The rod carries an air cylinder's force from the piston to a guided load. Distances are from the rod's outer tip.

- Tip: M18 x 1.5 male thread, at least 25 mm usable. A fork screws 26 mm onto it, its pin 34 mm beyond the tip.
- The rod slides in a bronze bush of 20.02 mm bore and a rubber seal whose free lip is 19.4 mm. The seal is pushed on over the tip.
- Retracted, the cover's nose begins at 48 mm. A spanner must hold the rod outside it.
- A ring 24 long and a piston 20.5 thick, both bored 14 mm, stack from 423 to 467.5. The ring's bore is chamfered to 15 mm at the 423 end. An M14 x 1.5 nut clamps them with 8.9 kN and needs about 21 mm of thread.
- Push 3,117 N, pull 2,804 N; stroke 350 mm.
- Unoiled air, two shifts a day.
- 10,000 a year.

The seal and bush need a hard, smooth surface, so the rod is cut from C45 bar sold ground, chromed and polished. Only the ends are turned and threaded, and the flats milled.

The M18 thread sets the size: 20 mm bar is the next common one. At 19.97 mm it leaves 0.05 in the bush. Buckling is remote. Pinned over the 491 mm from fork pin to mid-piston, the rod carries π² x 210,000 x 7,807 / 491² = 67 kN.

The thread ends at 32 mm, in a relief that runs to 35. A 30 degree cone then rises from 17.1 mm to full size and eases the seal on. Flats 18 across end at 42 mm. A square step there would stand 1 mm high, and its sharp edge could cut the seal's lip as it is pushed on. So a 30 degree ramp rises from each flat to full size at 43.7 mm, still 4.3 mm outside the nose. After milling, the edges of flats and ramps are polished round to 0.3 mm. That takes off less than 0.02 mm, so the program draws them sharp.

At 423 mm the rod steps down to 13.96 mm. The shoulder takes the push and the clamp load, at most 12 kN on 136 mm², or 88 MPa. The M14 core, 116 mm², sees 77 MPa from the clamping. The rod ends at 488.5 mm with a centre hole.

CAD program (build123d, mm):

```python
"""Piston rod."""

import math
from build123d import *

STROKE = 350
STROKE_SPARE = 0.5  # for tolerances, and because the tie rods shorten the tube by 0.2
COVER_T = 31
SPIGOT_L = 6.5
PISTON_W = 22.5
DISH = 1
RING_L = 24
ROD_D, ROD_OUT = 19.97, 58  # the middle of 20 f7, chromed and polished
TIP_THREAD = 18
TIP_L = 35
RELIEF_L = 3
RELIEF = 1.15
FLATS_AF, FLATS_L, FLATS_RAMP, ROD_LEAD = 18, 7, 30, 2.5  # the flats run out at 30 degrees, or their ends cut the rod seal's lip
STUB_D, STUB_PLAY, STUB_THREAD_L, CENTRE_DEPTH = 14, 0.04, 21, 3  # M14 x 1.5, with a centre hole
SPIGOT_END = COVER_T + SPIGOT_L
TRAVEL = STROKE + STROKE_SPARE
PISTON_X = SPIGOT_END + TRAVEL
SHOULDER = ROD_OUT + PISTON_X + DISH - RING_L  # from the rod's tip
NUT_SEAT = SHOULDER + RING_L + PISTON_W - 2 * DISH
ROD_L = NUT_SEAT + STUB_THREAD_L


def tan(degrees):
    return math.tan(math.radians(degrees))


def revolved(*outline):
    """A solid about z from its outline, given as (diameter, z)."""
    with BuildPart() as solid:
        with BuildSketch(Plane.XZ):
            Polygon(*[(d / 2, z) for d, z in outline], align=None)
        revolve(axis=Axis.Z)
    return solid.part


def ring(inner, outer, start, width):
    return revolved((inner, start), (outer, start), (outer, start + width), (inner, start + width))


LEAD_D = ROD_D - 2 * ROD_LEAD * tan(30)
ROD_TIP = [(TIP_THREAD - 2 * RELIEF, 0), (TIP_THREAD, RELIEF), (TIP_THREAD, TIP_L - RELIEF_L), (LEAD_D, TIP_L), (ROD_D, TIP_L + ROD_LEAD)]
FLATS_END = TIP_L + FLATS_L
FLAT = [(FLATS_AF, TIP_L), (FLATS_AF, FLATS_END), (ROD_D + 1, FLATS_END + (ROD_D + 1 - FLATS_AF) / 2 / tan(FLATS_RAMP)), (ROD_D + 1, TIP_L)]  # what is milled off
ROD_STUB = [(STUB_D - 2 * RELIEF, ROD_L), (STUB_D - STUB_PLAY, ROD_L - RELIEF), (STUB_D - STUB_PLAY, SHOULDER), (ROD_D, SHOULDER)]

with BuildPart() as rod:
    add(revolved((0, 0), *ROD_TIP, *reversed(ROD_STUB), (2 * CENTRE_DEPTH * tan(30), ROD_L), (0, ROD_L - CENTRE_DEPTH)))
    add(ring(TIP_THREAD - 2 * RELIEF, ROD_D, TIP_L - RELIEF_L, RELIEF_L), mode=Mode.SUBTRACT)  # thread relief
    with BuildSketch(Plane.XZ):  # spanner flats; their edges, drawn sharp, are polished round to 0.3 after milling
        for side in (-1, 1):
            Polygon(*[(side * d / 2, z) for d, z in FLAT], align=None)
    extrude(amount=ROD_D, both=True, mode=Mode.SUBTRACT)

result = rod.part
```
